This is the face half of a humanoid's silver helmet, about 165 mm wide, and it also holds the robot's eyes and voice. Datum is the nodding axis at the middle of the head. The rear half meets it in the upright plane through that axis. An inner frame has pads 69 mm to each side, with one M4 screw for this half 94 mm up and 10 mm ahead; round ear covers, 102 mm across, sit outside them. A depth camera, 90 × 25 × 25 mm, looks out 143 mm up with its front 115 mm ahead. It has two M3 threads 45 mm apart in its back, a 12 × 6.5 mm USB plug 34 mm left of the middle, and 3.5 W to shed. A separate dark visor fills the band from 55 to 115 mm up. A 36 mm speaker sits behind the chin. The head nods 25° and turns 60° each way. Under it lies the shoulders' top plate, its top 55.5 mm below the axis and its front edge 43 mm ahead, with a lifting eye 101 mm to each side. Twenty a year.

A free-form shell with a camera pocket would need a costly mould, and 20 a year will not pay for it. Powder-printed PA12 gives the shape directly, and silver paint covers its grain. The wall is 2.5 mm.

The camera stands further out than the forehead, so a brow grows round it. Its pocket has 0.3 mm of play and a 3 mm rear wall with the two screw holes. That wall is open for the USB plug, and by 32 × 18 mm in the middle for heat.

The visor's band would cut the shell in two. The flat ear seats, 3 mm thick, bridge it at the sides and take the M4 screws. A band of 60 mm, exactly as high as the visor that is glued into it, would leave nothing for glue, paint or the print's scatter of some 0.3 mm. So the band is opened by 0.3 mm at each edge, and runs from 54.7 to 115.3 mm up.

At the chin, 45 holes of 2 mm let the sound out. Two ribs behind them hold the speaker's rim clear of the curved wall. The jaw is cut away underneath, so that the head can nod over the neck. That holds for the full nod only straight ahead: at 25° down the chin lies 69 mm below the axis, 14 mm lower than the top of the shoulders' plate, and only 2 mm ahead of its edge, so it strikes the plate once the head also turns by about 5°. A shorter chin would cost the speaker its place, so the designer of the neck's controller is asked to set it, before the helmet is fitted, to allow at most 10° of downward nod and 45° of turn whenever the head does both; this also keeps it off the lifting eyes. Level and turned the full 60°, the helmet would pass those by less than 1 mm, which paint, play at the screws and the print's scatter can use up, so until they are unscrewed the turn must end at 45° even without a nod. The head thus has its full nod only straight ahead, and its full turn only when level and with the eyes out. Whether that is enough, or the speaker must move for a shorter chin, is the lead engineer's choice.

The part in CadQuery (millimetres):

```python
"""Helmet front."""

import math
import cadquery as cq

CLEAR = {2: 2.4, 2.5: 2.9, 3: 3.4, 4: 4.5, 5: 5.5, 6: 6.6, 8: 9.0}  # ISO 273, medium
HELMET = [  # height, half width, front, back, fullness
    (-41, 36, -76, 8, 2.3), (-34, 47, -90, 24, 2.3), (-22, 55, -100, 44, 2.3), (4, 65, -106, 74, 2.4), (54, 79, -108, 100, 2.5), (94, 82, -106, 104, 2.5),
    (124, 80, -104, 100, 2.5), (152, 72, -96, 91, 2.4), (176, 58, -68, 79, 2.3), (192, 41, -34, 66, 2.2), (200, 20, -2, 48, 2.1), (202, 5, 18, 30, 2),
]
HELMET_WALL, JAW = 2.5, [(-69, -60), (-69, -32, 4), (4, -16, 8), (12, 16, 12), (120, 34), (120, -60)]
VISOR = (55, 115)
VISOR_GAP = 0.3  # over and under the visor, for glue, paint and the print's scatter
EAR_Z = 94
EAR = 102
EAR_SEAT = 72
EAR_PAD = 3
CAMERA, CAMERA_Z, CAMERA_FRONT, CAMERA_SCREWS = (90, 25, 25), 143, -115, 45
USB_X = 34
USB_PLUG = (12, 6.5, 16)
SPEAKER_Y = -94
GRILLE = (9, 5)
GRILLE_PITCH = 6
EAR_SCREWS = (-10, 10)
EAR_INSIDE = EAR_SEAT - EAR_PAD


def oblong(x, y, width, height, radius):
    """A rounded outline across Y, at the height of the camera."""
    a, b, r = width / 2, height / 2, radius
    k = r * (1 - math.sqrt(0.5))
    return (
        cq.Workplane("XZ", origin=(x, y, CAMERA_Z))
        .moveTo(-a, r - b)
        .threePointArc((k - a, k - b), (r - a, -b))
        .lineTo(a - r, -b)
        .threePointArc((a - k, k - b), (a, r - b))
        .lineTo(a, b - r)
        .threePointArc((a - k, b - k), (a - r, b))
        .lineTo(r - a, b)
        .threePointArc((k - a, b - k), (-a, b - r))
        .close()
    )


def section(z, half, front, back, n):
    """The outline across Z at z. n: 2 an ellipse, 3 full, 6 nearly square."""
    mid, edges = (front + back) / 2, []
    for high in (back - mid, front - mid):
        fine = []
        for k in range(401):
            c, s = math.cos(k * math.pi / 400), math.sin(k * math.pi / 400)
            rise = abs(s) ** (2 / n) if 0 < k < 400 else 0
            fine.append(cq.Vector(half * math.copysign(abs(c) ** (2 / n), c), mid + high * rise, z))
        run = [0]
        for a, b in zip(fine, fine[1:]):
            run.append(run[-1] + (b - a).Length)
        points = [fine[0]]
        for k in range(1, 12):
            s = run[-1] * k / 12
            i = next(i for i in range(400) if run[i + 1] > s)
            points.append(fine[i] + (fine[i + 1] - fine[i]) * ((s - run[i]) / (run[i + 1] - run[i])))
        points.append(fine[-1])
        ways = [cq.Vector(0, way * high, 0).normalized() * (run[-1] / 12) for way in (1, -1)]
        edges.append(cq.Edge.makeSpline(points, tangents=ways, parameters=list(range(13)), scale=False))
    return cq.Wire.assembleEdges(edges)


def even(rows, count):
    """Rows at even steps, on curves that pass through the given ones and never overshoot them."""
    steps = [math.hypot(b[0] - a[0], max(abs(v - u) for u, v in zip(a[1:4], b[1:4]))) for a, b in zip(rows, rows[1:])]
    rates = [[(v - u) / h for u, v in zip(a, b)] for a, b, h in zip(rows, rows[1:], steps)]
    slopes = [rates[0], *([2 * p * q / (p + q) if p * q > 0 else 0 for p, q in zip(a, b)] for a, b in zip(rates, rates[1:])), rates[-1]]
    out = []
    for i in range(count):
        s, k = i * sum(steps) / (count - 1), 0
        while k < len(steps) - 1 and s > steps[k]:
            s, k = s - steps[k], k + 1
        t, h = s / steps[k], steps[k]
        out.append([(1 + 2 * t) * (1 - t) ** 2 * a + t * (1 - t) ** 2 * h * p + t * t * (3 - 2 * t) * b + t * t * (t - 1) * h * q for a, b, p, q in zip(rows[k], rows[k + 1], slopes[k], slopes[k + 1])])
    return out


def skull(wall=0.0):
    """The outside of the helmet, or what lies that far inside it."""
    rows = []
    for k, (z, half, front, back, n) in enumerate(HELMET):
        a, b = HELMET[max(k - 1, 0)], HELMET[min(k + 1, len(HELMET) - 1)]
        lean = [math.atan2(b[i] - a[i], b[0] - a[0]) for i in (1, 2, 3)]
        steps = [wall * math.cos(v) for v in lean]
        rows.append((z + wall * math.sin(lean[0]) * (1.1 if k else 1.6), half - steps[0], front + steps[1], back - steps[2], n))
    return cq.Workplane(obj=cq.Solid.makeLoft([section(*row) for row in even(rows, 26)]))


def ears(d, x):
    """Discs on both sides, from x outward."""
    disc = cq.Workplane("YZ", origin=(x, 0, EAR_Z)).circle(d / 2).extrude(100 - x)
    return disc.union(disc.mirror("YZ"))


def camera_outline(y, grow):
    return oblong(0, y, CAMERA[0] + 2 * grow, CAMERA[1] + 2 * grow, CAMERA[1] / 2 + grow - 0.5)


def visor_window():
    low, high = VISOR[0] - VISOR_GAP, VISOR[1] + VISOR_GAP
    window = cq.Workplane("XY").box(200, 130, high - low, centered=(True, False, False)).translate((0, -130, low))
    return window.cut(cq.Workplane("YZ", origin=(-100, 0, EAR_Z)).circle(EAR / 2).extrude(200))


def helmet():
    """The front half of the shell, with the seats of the ears."""
    back = CAMERA_FRONT + CAMERA[2] + 3
    room = (
        skull(HELMET_WALL)
        .cut(ears(EAR + 8, EAR_INSIDE))
        .cut(camera_outline(back, 3).extrude(130 + back))
        .cut(
            cq.Workplane("XZ", origin=(0, SPEAKER_Y, 0))
            .pushPoints([(-2.5 * GRILLE_PITCH, 0), (2.5 * GRILLE_PITCH, 0)])
            .rect(2.8, 28)
            .extrude(130 + SPEAKER_Y)
        )
    )
    hood = cq.Solid.makeLoft([
        camera_outline(y, grow).val()
        for y, grow in ((CAMERA_FRONT, 2.5), (CAMERA_FRONT + 12, 6), (CAMERA_FRONT + 30, 10), (CAMERA_FRONT + 62, 12))
    ])
    jaw = cq.Workplane("YZ", origin=(-100, 0, 0)).polyline([p[:2] for p in JAW]).close().extrude(200)
    for y, z, radius in [p for p in JAW if len(p) == 3]:
        jaw = jaw.edges("|X").edges(cq.selectors.NearestToPointSelector((0, y, z))).fillet(radius)
    shell = (
        skull()
        .union(cq.Workplane(obj=hood))
        .cut(room)
        .cut(cq.Workplane("XY").box(200, 130, 280, centered=(True, False, False)).translate((0, 0, -60)))
        .cut(jaw)
        .cut(ears(EAR, EAR_SEAT))
    )
    screws = (
        cq.Workplane("YZ", origin=(EAR_SEAT - EAR_PAD - 1, 0, EAR_Z))
        .pushPoints([(y, 0) for y in EAR_SCREWS])
        .circle(CLEAR[4] / 2)
        .extrude(EAR_PAD + 1.5)
    )
    return shell.cut(screws).cut(screws.mirror("YZ"))


wall = CAMERA_FRONT + CAMERA[2]
width, height, _ = USB_PLUG

front = helmet().cut(visor_window()).cut(camera_outline(wall, 0.3).extrude(130 + wall))
front = front.cut(
    cq.Workplane("XZ", origin=(0, wall + 3.5, CAMERA_Z))
    .pushPoints([(-CAMERA_SCREWS / 2, 0), (CAMERA_SCREWS / 2, 0)])
    .circle(CLEAR[3] / 2)
    .extrude(4.5)
)
# open for the plug, and between the screws for the camera's heat
front = front.cut(oblong(USB_X, wall + 4, width + 2, height + 3, 2).extrude(5))
front = front.cut(oblong(0, wall + 4, 32, 18, 3).extrude(5))
front = front.cut(
    cq.Workplane("XZ", origin=(0, SPEAKER_Y, 0))
    .rarray(GRILLE_PITCH, GRILLE_PITCH, *GRILLE)
    .circle(1)
    .extrude(130 + SPEAKER_Y)
)

result = front
```
